Each pipette's counter has three drums and two of these carry pieces, so 40,000 a year. Once per turn of the lower drum, the piece must move the upper drum exactly a tenth of a turn; otherwise it must hold it still.

It spins on a fixed 2 mm pin, 9.8 mm from the drums' axis. Heights are from the lower drum's base. That drum has a smooth rim of radius 7.5 from 1.1 to 4.3, with one notch down to radius 6.2 from 3.1 up, 1.0 mm wide at its floor and 1.4 mm at the rim. Above the rim, from 4.3 to 5.2, stand two teeth 18° apart, one on each side of the notch. The upper drum has 20 such teeth from 5.4 to 6.5. All teeth are 1 mm wide, round-tipped, and reach from radius 6.2 to 7.48.

Axial room is 1.0 to 6.4. Loads are a finger's light turning, dry.

Two passing teeth must move a 20-tooth drum by two teeth, which is the tenth of a turn. With eight teeth the pinion turns a quarter each time and comes back to the same pose.

That allows the locking. Four teeth are long and start at height 3.3, beside the lower drum's rim. Between carries two of them straddle the rim with about 0.05 mm of clearance, so the pinion can't turn. When the notch comes by, one long tooth drops through it. The other four teeth start at 4.7, above the rim, and only mesh.

Teeth are 0.85 mm wide with round tips at radius 3.4, which stays 0.2 mm off the drums' roots. The hub is 3.8 mm across and 5.35 long, and the hole is 2.2 mm for free running on the pin.

Moulded PA6 needs no grease here, and every tooth stands straight along the mould's pull.

The part in CadQuery (millimetres):

```python
"""Carry pinion. Z = 0 is the hub's lower end, 1.0 above the lower drum's base."""

import cadquery as cq

RING_PITCH = 5.4
PIN_D = 2


def teeth(z, height, tip, width, count, start=0, span=360):
    """Round-tipped counter teeth."""
    return (
        cq.Workplane("XY", origin=(0, 0, z))
        .polarArray(tip - 1.2, start, span, count)
        .slot2D(2.4, width)
        .extrude(height)
    )


result = (
    cq.Workplane("XY")
    .circle(1.9)
    .extrude(RING_PITCH - 0.05)
    .union(teeth(2.3, 3, 3.4, 0.85, 4, 45))  # the long teeth ride on the drum between carries
    .union(teeth(3.7, 1.6, 3.4, 0.85, 4))
    .faces(">Z")
    .workplane(origin=(0, 0, 0))
    .hole(PIN_D + 0.2)
)
```
